- What it does: joins the rod of a screw actuator to the arm of a model excavator, across a gap that the rod is too short to span.
- At one end, a 4.5 mm steel rod is pressed in for good, 8.8 mm deep.
- At the other end it swings on a 4.8 mm axle between two beams that stand 8.2 mm apart.
- From the axle's centre to the shoulder where the rod enters: 54 mm.
- Force: 25 N, push and pull.
- It is in plain view on a model made of pin-and-beam pieces (8 mm grid, 4.9 mm holes) and should look at home there.
- One per kit, 20,000 a year.

Most of the 54 mm is plain distance, so it is filled with the system's own beam: six holes at 8 mm, 7.4 mm wide and 7.8 mm thick. That leaves 0.4 mm in the 8.2 mm gap. The end hole is the pivot.

At 25 N the section beside a hole, about 17 mm² once the counterbores are taken off, sees about 1.5 MPa. The load doesn't decide the shape; the press fit decides the material, as shown below. The holes and the small pits between them keep the walls thin, so the beam cools evenly.

Beyond the last hole a round neck, 7.2 mm across, runs out to the shoulder. Its socket is 4.44 mm across and 9 mm deep, so it grips the rod by 0.06 mm with about 1.4 mm of wall round it. A lead-in at the mouth starts the rod straight. The mould is two halves, with one side core for the socket.

The eye is moulded in acetal, since ABS is not enough for that socket. The grip stretches its bore by 1.3% for good, which is about 27 MPa in ABS, some two thirds of its yield stress, and can craze and split the wall in time. Acetal bears this stretch: its stress starts at about 33 MPa, half its yield stress, and eases with time. The grip eases too, from about 15 MPa over some 115 mm² of rod; if only a third of it lasts, at a friction of 0.2, it still holds over 100 N against the 25 N.

Acetal shrinks by about 2% in the mould and ABS by about 0.5%, so the mould is cut for acetal; one cut for ABS would leave the eye 0.8 mm short. The model below gives the finished sizes.

The model, in CadQuery:

```python
"""Long eye."""

import math
import cadquery as cq

GRID = 8.0
BEAM_W = 7.4
BEAM_T = 7.8
HOLE_D, RECESS_D, RECESS_DEEP = 4.9, 6.2, 0.8  # pin hole and its counterbore
LAND = BEAM_T / 2 - RECESS_DEEP  # from the middle of a hole to the floor of its counterbore
BUSH_D = 7.2
DRAFT = 0.6
SLOPE = math.tan(math.radians(DRAFT))
PIT_DEEP = 2.0
ROD_D = 4.5
ROD_IN_EYE = 9.0
ROD_GRIP = 0.06  # stretches the socket by 1.3% for good: the eye is of acetal, not ABS
EYE_NECK, LONG_EYE_NECK = 14.0, 54.0  # from the pivot hole to the shoulder


def pin_hole(end=GRID / 2):
    half = [(HOLE_D / 2 + SLOPE * LAND, LAND), (RECESS_D / 2, LAND), (RECESS_D / 2 + SLOPE * (end - LAND), end), (0, end)]
    profile = [(r, -z) for r, z in half[::-1]] + [(HOLE_D / 2, 0)] + half
    return cq.Workplane("XZ").polyline(profile).close().revolve(360, (0, 0), (0, 1))


def pits():
    """The core-outs between two holes of a beam, two in each face."""
    return (
        cq.Workplane("XY", origin=(0, 0, -BEAM_T / 2))
        .polyline([(-1.0, 2.5), (0, 0.8), (1.0, 2.5)])
        .close()
        .extrude(PIT_DEEP, taper=DRAFT)
        .mirror("XZ", union=True)
        .mirror("XY", union=True)
    )


neck = LONG_EYE_NECK

more = round((neck - EYE_NECK) / GRID)
last = more * GRID

# A beam: drafted from its middle plane
beam = (
    cq.Workplane("XY", origin=(-last / 2, 0, 0))
    .slot2D(last + BEAM_W, BEAM_W)
    .extrude(BEAM_T / 2, taper=DRAFT)
    .mirror("XY", union=True)
)

# The neck, with a plain hole for the rod and a lead-in at its mouth
shank = (
    cq.Workplane("YZ", origin=(-neck, 0, 0))
    .circle(BUSH_D / 2)
    .extrude(neck - last)
    .faces("<X")
    .workplane()
    .hole(ROD_D - ROD_GRIP, ROD_IN_EYE)
    .faces("<X")
    .edges(cq.selectors.RadiusNthSelector(0))
    .chamfer(0.3)
)

result = beam.union(shank)
for i in range(more + 1):
    result = result.cut(pin_hole().translate((-GRID * i, 0, 0)))
for i in range(more):
    result = result.cut(pits().translate((-GRID * (i + 0.5), 0, 0)))
```
